- Job: starts and stops a gramophone's turntable by swinging a leather pad against its rim.
- Pivot: a fixed post 5.9 mm across, its 12 mm head 5.6 mm above the base, with a 12 mm wave washer under it for friction. A 3 mm stop pin stands 10.55 mm away, 91.4 degrees from the line to the turntable's centre, on the side the rim comes from.
- Turntable: 254 mm across, its centre 146 mm from the pivot, clockwise from above. The rim spans 2.24 to 10.24 mm above the base.
- Pad: 11 mm across, 3 mm thick, on an M3 × 6 screw.
- Finger knob: 5.5 mm high, its pin 3.03 × 4.5 mm.
- Released, the pad must clear the rim by at least 5 mm. Applied, the rim should help the hand.
- Records pass 11.24 mm above the base.
- Holds back 0.6 N at the rim; the finger pushes with about 10 N.
- 300 a year, in view.

This can be a flat two-armed lever, laser-cut from 4.76 mm brass, drilled in a jig, reamed to 3 mm for the knob's pin, and nickel plated with its holes masked.

The pad sits 18 mm from the pivot. It meets the rim when the arm is 39 degrees off the line to the turntable's centre, on the side where the rim drags it toward that line. With leather at a friction of 0.4, the drag supplies most of the closing moment; 0.68 would lock it. Clean, dry leather on metal can reach 0.6, so the margin is thin, but a 16 mm arm would lock at 0.48 and could jam. The pad clears the rim by 5.4 mm at the stop, 60 degrees off.

The finger's arm is longer, 26 mm, for an easy push. Both arms are 8 mm wide, and a 13 mm round at the pivot gives the 12 mm washer a full seat.

The thickness leaves 0.84 mm under the post's head for the washer. It also gives the M3 thread and the knob's pin their full length. With the knob on, the top is 10.26 mm up, 1 mm under a record.

CAD program (CadQuery, mm):

```python
"""Brake lever. The rim drags the pad toward dead centre, so it grips harder."""

import cadquery as cq

CLICK_T = 4.76
PIN_D = 3
SHOULDER_D = 6
PIVOT_HEAD = (12, 3)
BRAKE_ARM = 18  # at 16, dry leather could jam the brake
BRAKE_HANDLE = 26
BRAKE_W = 8

pivot = cq.Workplane("XY").circle(PIVOT_HEAD[0] / 2 + 0.5).extrude(CLICK_T)

lever = (
    cq.Workplane("XY")
    .moveTo((BRAKE_ARM - BRAKE_HANDLE) / 2, 0)
    .slot2D(BRAKE_ARM + BRAKE_HANDLE + BRAKE_W, BRAKE_W)
    .extrude(CLICK_T)
    .union(pivot)
)

BRAKE_LEVER_HOLES = [(0, SHOULDER_D), (BRAKE_ARM, 3), (-BRAKE_HANDLE, PIN_D)]

for x, d in BRAKE_LEVER_HOLES:
    lever = lever.faces(">Z").workplane(origin=(x, 0, CLICK_T)).hole(d)

result = lever
```
